The robot's touchscreen leans back 15.5 degrees and needs support from the metal plate behind it, so that a press on the glass doesn't work on the plastic front. Two supports are planned, 75 apart, one for each upper VESA thread.

Datum for each: the M4 hole in the plate's top face. The screen's mounting point is 33.8 ahead of it and 12.3 above the plate. The screen housing's back is flat there and leans with the screen, its top toward the rear. An M4 screw enters it square from behind.

Someone leaning on the glass gives 100 N, so 50 N on each support, pushing to the rear. The place is dry and hidden, but a hand with a screwdriver works close by. 600 a year.

Two flat faces at an angle, each with one screw, make a bent strip. I cut it from 2 mm 5052-H32 sheet, 16 wide, and bend it once by 105.5 degrees, so that the upright lies flat on the leaning housing while the foot lies on the plate.

The screen's screw sits 12.8 up the slope from the heel. With 50 N that is 0.64 N m, or 60 MPa in the full strip. Even if all of it reached the section through a screw hole it would be 83 MPa, under half of this alloy's yield.

From the end of the bend the holes lie at 32.0 in the foot and 7.5 in the upright, both 4.5 for M4, which leaves a little room to settle the screen. The strip runs 7 past each hole. Its corners are rounded by 3 and the piece is tumbled, for the hand that works there.

CAD program (build123d, mm):

```python
"""Screen strap. An angle that carries the screen from the top plate.

The origin is under the foot at the end of the bend, 32.0 ahead of the plate's M4 hole; x points ahead, toward the screen, and z up.
"""

import math
from build123d import *

CLEAR = {3: 3.4, 4: 4.5, 5: 5.5, 6: 6.6}
MOULD_WALL = 2.5


def both(*spots):
    """Each spot on the left and on the right."""
    return [(side * x, y) for x, y in spots for side in (1, -1)]


def four(x, y, centre=(0, 0)):
    """The corners of a rectangle: front left, front right, rear left, rear right."""
    return [(centre[0] + a, centre[1] + b) for a, b in both((x, -y), (x, y))]


SCREEN_TILT = 15.5
SCREEN_AT = (0, -213, 1399.5)
SCREEN_BOX = (120, 90, 24)
VESA = 75
SCREEN_BOX_AT = (0, 6)
SCREEN_SCREWS, SCREEN_BACK = four(VESA / 2, VESA / 2, SCREEN_BOX_AT), SCREEN_BOX[2] + MOULD_WALL
SCREEN_LUGS, STRAP_W, STRAP_T, STRAP_END = both((VESA / 2, -142)), 16, 2, 7
SCREEN_PLANE = Plane(SCREEN_AT, x_dir=(1, 0, 0), z_dir=(0, -math.cos(math.radians(SCREEN_TILT)), math.sin(math.radians(SCREEN_TILT))))
PLATE_T = 4
CHASSIS_Z = 248
BALLAST_Z = 306
TOP_Z = 1418
CHASSIS_TOP, BALLAST_TOP, TOP_TOP = (z + PLATE_T for z in (CHASSIS_Z, BALLAST_Z, TOP_Z))


def discs(*groups):
    """Round holes as one sketch; each group is (diameter, spots)."""
    with BuildSketch() as sketch:
        for d, spots in groups:
            with Locations(*spots):
                Circle(d / 2)
    return sketch.sketch


STRAP_SCREW = SCREEN_PLANE.from_local_coords((0, SCREEN_SCREWS[-1][1], -SCREEN_BACK))
STRAP_RISE = (STRAP_SCREW.Z - TOP_TOP) / math.cos(math.radians(SCREEN_TILT))
STRAP_HEEL = STRAP_SCREW.Y - STRAP_RISE * math.sin(math.radians(SCREEN_TILT))
STRAP_SETBACK = 2 * STRAP_T * math.tan(math.radians(45 + SCREEN_TILT / 2))
STRAP_HOLES = (SCREEN_LUGS[0][1] - STRAP_HEEL - STRAP_SETBACK, STRAP_RISE - STRAP_SETBACK)  # from the bend, in foot and upright

turn = 90 + SCREEN_TILT
upright = Pos(0, 0, 2 * STRAP_T) * Rot(0, -turn, 0) * Pos(0, 0, -2 * STRAP_T)
with BuildPart() as part:
    with BuildSketch(Plane.YZ):
        Rectangle(STRAP_W, STRAP_T, align=(Align.CENTER, Align.MIN))
    revolve(axis=Axis((0, 0, 2 * STRAP_T), (0, -1, 0)), revolution_arc=turn)
    for place, hole in zip((Rot(0, 0, 180), upright), STRAP_HOLES):
        with BuildSketch(Plane(place)):
            Rectangle(hole + STRAP_END, STRAP_W, align=(Align.MIN, Align.CENTER))
            fillet(vertices().group_by(Axis.X)[-1], 3)
            add(discs((CLEAR[4], [(hole, 0)])), mode=Mode.SUBTRACT)
        extrude(amount=STRAP_T)

result = part.part
```
